- Carries one phase, 200 A continuous at 600 V, from a busway stab to a switch jaw. It is live whenever the unit hangs on the busway.
- Datum: the stab's M6 bolt, on the face where the stab's foot seats, facing back; x right, y up, z forward.
- Jaw: M6 bolt at (36, 158.5); its foot seats at z = 66.2, facing forward.
- An insulating base lies between the two, its deck at z = 61. The way round its upper end is free from y = 177 to 186, fixing screw heads (4 mm) included.
- Fixing screws, 4.8 mm: at (36, 0) along z, and at x = 36, z = 45 along y.
- Earthed steel at z = -20.5 and, only up to y = 153, at z = 31.5: keep 12.7 mm away.
- The next phase's bar has its edge at x = -43.5: keep 25.4 mm away.
- 1,500 a year.

The path steps 36 mm sideways and then wraps round the base. An L-shaped blank with two right-angle bends does it in one piece, with no joint to heat up.

Copper ETP, 25 x 4 mm, gives 100 mm² and 2 A/mm²; beside a 5.6 mm screw hole it is 2.6. The path is about 300 mm long, so the loss is 200² x 51 µΩ = 2 W.

The riser fills y = 177 to 181, which leaves 5 mm for the screw heads. The sideways leg ends at x = -12.5, 31 mm from the next phase. Both bends have a 4 mm inside radius, one thickness, which soft copper takes without cracking.

Bolt holes are 6.6 mm. At this volume laser cutting needs no die. The strap is tinned, then coated with 0.25 mm of epoxy as a second guard, with joints and screw seats masked bare.

The part in FreeCAD (millimetres):

```python
"""Strap C. The origin is in the middle of the unit's back; the brief's datum lies at (56, 32, 22), with the axes the same way."""

import FreeCAD as App
import Part
from FreeCAD import Vector

M6_HOLE = 6.6
TAPPING_HOLE = 5.6
STAB_ROW = 32
STAB_SHIFT = 36
POLE_PITCH = 92
POLES = [i * POLE_PITCH for i in (-1, 0, 1)]
STABS = [(POLES[0] + STAB_SHIFT, STAB_ROW), (POLES[1] + STAB_SHIFT, -STAB_ROW), (POLES[2] - STAB_SHIFT, STAB_ROW)]  # A, B, C
STRAP_W, STRAP_T, STRAP_Z, RISER_Y = 25, 4, 22, 211
BACKING_T = 1.2
AXIS = Vector(128, 125, 0)  # pivot of the switch blade, as (y, z)
BLADE_L = 75
JAW_Y = AXIS.x + BLADE_L - STRAP_W / 2
DECK_Z = 83
LINK_Z = DECK_Z + BACKING_T
STRAP_SCREWS = [Vector(x, y, STRAP_Z + STRAP_T) for x, (_, y) in zip(POLES, STABS)]
RISER_SCREWS = [Vector(x, RISER_Y + STRAP_T / 2, 67) for x in POLES]


def hole(d, centre, axis=Vector(0, 0, 1), reach=6):
    return Part.makeCylinder(d / 2, 2 * reach, centre - axis * reach, axis)


pole = 2

x, (stab, row), half = POLES[pole], STABS[pole], STRAP_W / 2
inner, outer = RISER_Y - STRAP_T / 2, RISER_Y + STRAP_T / 2

# Section of bent sheet
points = [
    (row, STRAP_Z),
    (outer, STRAP_Z),
    (outer, LINK_Z + STRAP_T),
    (JAW_Y - half, LINK_Z + STRAP_T),
    (JAW_Y - half, LINK_Z),
    (inner, LINK_Z),
    (inner, STRAP_Z + STRAP_T),
    (row, STRAP_Z + STRAP_T),
]
section = Part.makePolygon([Vector(x - half, y, z) for y, z in points + points[:1]])
strap = Part.Face(section).extrude(Vector(STRAP_W, 0, 0))
for y, radius in [(inner, STRAP_T), (outer, 2 * STRAP_T)]:
    bends = [e for e in strap.Edges if e.BoundBox.XLength > half and abs(e.CenterOfMass.y - y) < 0.01]
    strap = strap.makeFillet(radius, bends)

foot = Part.makeBox(abs(x - stab) + STRAP_W, STRAP_W, STRAP_T, Vector(min(x, stab) - half, row - half, STRAP_Z))
foot = foot.makeFillet(2, [e for e in foot.Edges if e.BoundBox.ZLength > STRAP_T / 2])

strap = strap.fuse(foot).removeSplitter()
strap = strap.cut([
    hole(M6_HOLE, Vector(stab, row, STRAP_Z)),
    hole(TAPPING_HOLE, STRAP_SCREWS[pole]),
    hole(TAPPING_HOLE, RISER_SCREWS[pole], Vector(0, 1, 0)),
    hole(M6_HOLE, Vector(x, JAW_Y, LINK_Z + STRAP_T / 2)),
])

result = strap
Part.show(result)
```
